- A coloured ring that marks a turning seam on a robot arm and covers the casting's machined edge. It carries no load, but people touch it.
- Datum: the casting's end face.
- It sits on a turned land, 180 mm across and 14 mm long, that ends at a shoulder. The painted casting behind is 184 mm across.
- A steel plate, 185 mm across, lies against the end face. It has a 1.5 mm wide zero mark, which must stay readable across the ring.
- It is fitted once, by hand, from the open end, and must not work loose.
- 1,600 a year, used indoors.

At 1,600 a year, moulding gives the colour and the finished surface in one step. PC-ABS dyed through doesn't show scratches as paint would.

The ring is 186 mm across near the front, so it stands 1 mm proud of the casting and hides small steps in the paint. The outside tapers to 185.5 mm and the bore from 180.6 to 180.3 mm, which lets the ring leave the mould. The same bore slides easily over the land and leaves 0.15 to 0.3 mm all round for adhesive. With no load to carry, glue is enough and no screw shows.

It is 13.7 mm long, so it can't stand out past the end face and lift the steel plate. The rear outer edge is rounded to 0.8 mm. The front outer edge is rounded to 0.5 mm, because a sharp one would stand 0.5 mm proud of the steel plate, where hands touch it. The rounding brings it down to the plate's 185 mm, and the mould parts just behind it. A notch 1.5 mm wide and 3 mm long continues the zero mark.

CAD program (build123d, mm):

```python
"""Seam ring 32."""

from dataclasses import dataclass, replace
from build123d import *

HEAD_D = {2.5: 4.5, 3: 5.5, 4: 7, 5: 8.5, 6: 10, 12: 18}
LEAD_IN = 0.5
SEAM_PLATE = 2
MARK_WIDTH, MARK_DEPTH = 1.5, 3  # the zero marks on the two sides of each seam
RING_WALL = 3
HEAD_BARREL = 92
SHOULDER_BARREL = (90, 79, 221)  # radius at the seam, radius at the tube, distance to the centre of the round end
BEARING_W, BEARING_SECTION, SPRING_H = 7, 6, 1
SEAL_W, CAM_HUB = 4, 2.5  # both lip seals run on the wave generator's hub, which has this wall
LIP = 1.5
SNAP_RING = (2.3, 1.5)
HOUSING_WALL = 7
MOTOR_PLATE = 10
HUB_RISE = 6
SPIGOT_H = 1.5
HEAD_ROOM = 0.5  # round and over a sunk screw's head
CODE_RING = 5
CODE_HEIGHT = 4.5
CODE_LIFT = 1
READER = (8.5, 26, 4.5)
WINDOW_LAND = 0.5


@dataclass(frozen=True)
class Motor:
    """A frame of frameless motor, with the plate, bearings, brake and encoder that go with it. z = 0 is the back of the motor housing."""

    size: int
    d: float
    gap_d: float
    rotor_bore: float
    coil: float
    journal: float  # rotor shaft
    bore: float
    collar: float
    brake_r: float
    brake_h: float
    brake: int  # its size
    discs: int = 1

    z_bearing = property(lambda m: 0.5 - LIP - BEARING_W)
    z_brake = property(lambda m: -MOTOR_PLATE - m.brake_h)
    z_end = property(lambda m: m.z_brake - CODE_LIFT - CODE_HEIGHT)
    body_r = property(lambda m: m.d / 2 + HOUSING_WALL)
    post_r = property(lambda m: (m.d + HOUSING_WALL) / 2)
    seat_r = property(lambda m: m.journal / 2 + BEARING_SECTION)
    hub_r = property(lambda m: m.journal / 2 + CAM_HUB)
    reader_r = property(lambda m: m.journal / 2 + CODE_RING + LEAD_IN + READER[0] / 2)


@dataclass(frozen=True)
class Gear:
    """A hat-type strain wave gear with its crossed roller bearing, and the motor on its shaft. z = 0 is the back of the flexspline's brim.

    The brim and the bearing's outer ring stand still; the circular spline, on the inner ring, is the output.
    """

    size: int
    ratio: int
    screw: int  # thread and number of the screws in brim, circular spline and flange
    screws: int
    spline_screw: int  # its length
    pitch_d: float
    spline_d: float
    spline_pcd: float
    spline_h: float
    brim: float
    ring_d: float  # crossed roller bearing
    ring_pcd: float
    race_d: float
    ring_h: float
    cover_h: float
    motor: Motor
    stack: float
    z_stack: float  # the front of the stator's stack
    recess: float = 0  # in the back of the wave generator, for the motor housing's nose

    z_ring = property(lambda g: g.brim + g.ring_h - 1)
    z_spline = property(lambda g: g.brim + g.ring_h)
    z_cover = property(lambda g: g.z_spline + g.spline_h)
    z_sensor = property(lambda g: g.z_cover + g.cover_h)
    z_heads = property(lambda g: g.z_sensor - g.screw - HEAD_ROOM)
    z_seal = property(lambda g: g.z_sensor - 3 - SEAL_W)
    z_hub = property(lambda g: g.z_seal + SEAL_W + LEAD_IN)
    z_nose = property(lambda g: g.z_spline + g.recess - 2)
    z_spring = property(lambda g: g.z_nose - SEAL_W - SNAP_RING[1] - SPRING_H)
    z_bearing = property(lambda g: g.z_spring - BEARING_W)
    z_back = property(lambda g: g.z_stack - g.stack - g.motor.coil - 1.5)
    brim_r = property(lambda g: g.race_d / 2 - 2)
    hump_r = property(lambda g: g.pitch_d / 2 - 2)  # of the motor housing, inside the flexspline
    brim_groove = property(lambda g: g.brim_r + 2)
    spline_groove = property(lambda g: g.pitch_d / 2 + 2)


@dataclass(frozen=True)
class Sensor:
    """A spoked torque sensor, with its guard tube and the cable bracket over it. z = 0 is the back of its rim.

    Its upright blades carry tilt and thrust, and give under torque; its thin flat webs shear under torque, and give under tilt.
    """

    size: int
    d: float
    pcd: float
    screw: int
    screws: int
    rim_screw: int  # its length
    rim_h: float
    blade: tuple  # thickness, and radius at its roots
    web: tuple  # thickness, width at its waist, and radius of its flanks
    hub_d: float
    hub_pcd: float
    hub_screw: int
    hub_screws: int
    pilot_d: float
    tube: tuple  # diameter and length
    post_r: float
    bundle: float  # of the harness that passes

    z_out = property(lambda s: s.rim_h + HUB_RISE)
    rim_r = property(lambda s: s.pcd / 2 - 2 * s.screw)
    window_r = property(lambda s: (s.hub_d / 2 + s.rim_r) / 2)
    window_w = property(lambda s: s.rim_r - s.hub_d / 2 - 2 * WINDOW_LAND)
    z_relief = SPIGOT_H + 0.5  # the back of hub and spokes
    web_faces = property(lambda s: [(s.z_relief + s.rim_h + way * s.web[0]) / 2 for way in (-1, 1)])
    plug_r = property(lambda s: s.hub_d / 2 + 8)
    tube_bore = property(lambda s: s.tube[0] - 2)


@dataclass(frozen=True)
class Drive:
    """A gear and a sensor, as they lie in a casting. z = 0 is the casting's mouth."""

    name: str
    gear: Gear
    sensor: Sensor
    sink: float  # of the flexspline's brim
    flange_d: float  # motor housing
    flange_pcd: float
    flange_h: float  # depth of its seat
    spigot_d: float
    flange_screw: int  # lengths
    hub_screw: int
    web: float  # of the link that is screwed to the sensor's hub
    link_r: float  # and of that link's rim
    seam_d: float  # blue ring
    seam_w: float
    ring_screw: int = 0  # none where the bearing is sunk flush with the mouth, and the flange screws pass through it

    sunk = property(lambda d: d.sink == d.gear.z_ring)
    z_back = property(lambda d: d.gear.z_back - d.sink)
    z_sensor = property(lambda d: d.gear.z_sensor - d.sink)
    z_out = property(lambda d: d.z_sensor + d.sensor.z_out)
    z_ledge = property(lambda d: SEAM_PLATE - d.flange_screw - 1)  # the back of the casting's ledge
    relief_d = property(lambda d: d.flange_pcd + HEAD_D[d.gear.screw] + 3)
    relief_h = property(lambda d: SEAM_PLATE + d.gear.screw + 2)


MOTOR_32 = Motor(size=32, d=85, gap_d=63, rotor_bore=51, coil=5.5, journal=40, bore=34, collar=55, brake_r=38, brake_h=13, brake=32)
MOTOR_40 = replace(MOTOR_32, brake_h=18, brake=40, discs=2)  # the same frame with a twin-disc brake
GEAR_40 = Gear(size=40, ratio=160, screw=6, screws=12, spline_screw=30, pitch_d=102, spline_d=135, spline_pcd=120, spline_h=17, brim=4,
               ring_d=170, ring_pcd=158, race_d=140, ring_h=26, cover_h=11, motor=MOTOR_40, stack=32, z_stack=14, recess=6)
GEAR_32 = Gear(size=32, ratio=120, screw=5, screws=12, spline_screw=25, pitch_d=82, spline_d=110, spline_pcd=100, spline_h=14, brim=3,
               ring_d=142, ring_pcd=132, race_d=118, ring_h=22, cover_h=10, motor=MOTOR_32, stack=23, z_stack=-9.5)
SENSOR_32 = Sensor(size=32, d=142, pcd=132, screw=5, screws=12, rim_screw=20, rim_h=11, blade=(3.5, 3), web=(0.8, 8, 7), hub_d=78, hub_pcd=64, hub_screw=6, hub_screws=12,
                   pilot_d=46, tube=(32, 136), post_r=MOTOR_32.post_r, bundle=15.5)
HEAVY = Drive("40", GEAR_40, SENSOR_32, sink=GEAR_40.z_ring, flange_d=GEAR_40.ring_d, flange_pcd=GEAR_40.ring_pcd, flange_h=36, spigot_d=140,
              flange_screw=50, hub_screw=20, web=12, link_r=SHOULDER_BARREL[0], seam_d=186, seam_w=14)
LARGE = Drive("32", GEAR_32, SENSOR_32, sink=5, flange_d=170, flange_pcd=156, flange_h=13, spigot_d=142,
              flange_screw=25, hub_screw=30, web=20, link_r=HEAD_BARREL - 1, seam_d=HEAVY.seam_d, seam_w=HEAVY.seam_w, ring_screw=35)


def turned(points, at=Plane.XY):
    """The outline (radius, height[, corner radius]) revolved about the normal of at."""
    with BuildPart() as body:
        with BuildSketch(Plane(at.origin, at.y_dir, at.x_dir)) as half:
            with BuildLine():
                Polyline(*(p[:2] for p in points), close=True)
            make_face()
            for r, z, corner in (p for p in points if len(p) == 3):
                fillet(half.vertices().sort_by_distance((r, z))[0], corner)
        revolve(axis=Axis(at.origin, at.z_dir))
    return body.part


def zero_mark(r0, r1, z0, z1, at=Plane.XY):
    with BuildPart() as notch:
        with Locations(at.location * Pos((r0 + r1) / 2, 0, (z0 + z1) / 2)):
            Box(r1 - r0, MARK_WIDTH, z1 - z0)
    return notch.part


def seam_ring_bore(d):
    r = d.seam_d / 2 - RING_WALL
    return (r + 0.3, 0), (r + 0.15, 0.3 - d.seam_w)


def seam_ring_mark(d):
    return zero_mark(d.seam_d / 2 - RING_WALL, d.seam_d / 2 + 0.5, -MARK_DEPTH, 0)


def seam_ring_blank(d):
    mouth, foot = seam_ring_bore(d)
    return turned([mouth, (d.seam_d / 2, 0, 0.5), (d.seam_d / 2 - 0.25, foot[1], 0.8), foot])  # rounded in front down to the steel plate's edge


d = LARGE

with BuildPart() as body:
    add(seam_ring_blank(d))
    add(seam_ring_mark(d), mode=Mode.SUBTRACT)

result = body.part
```
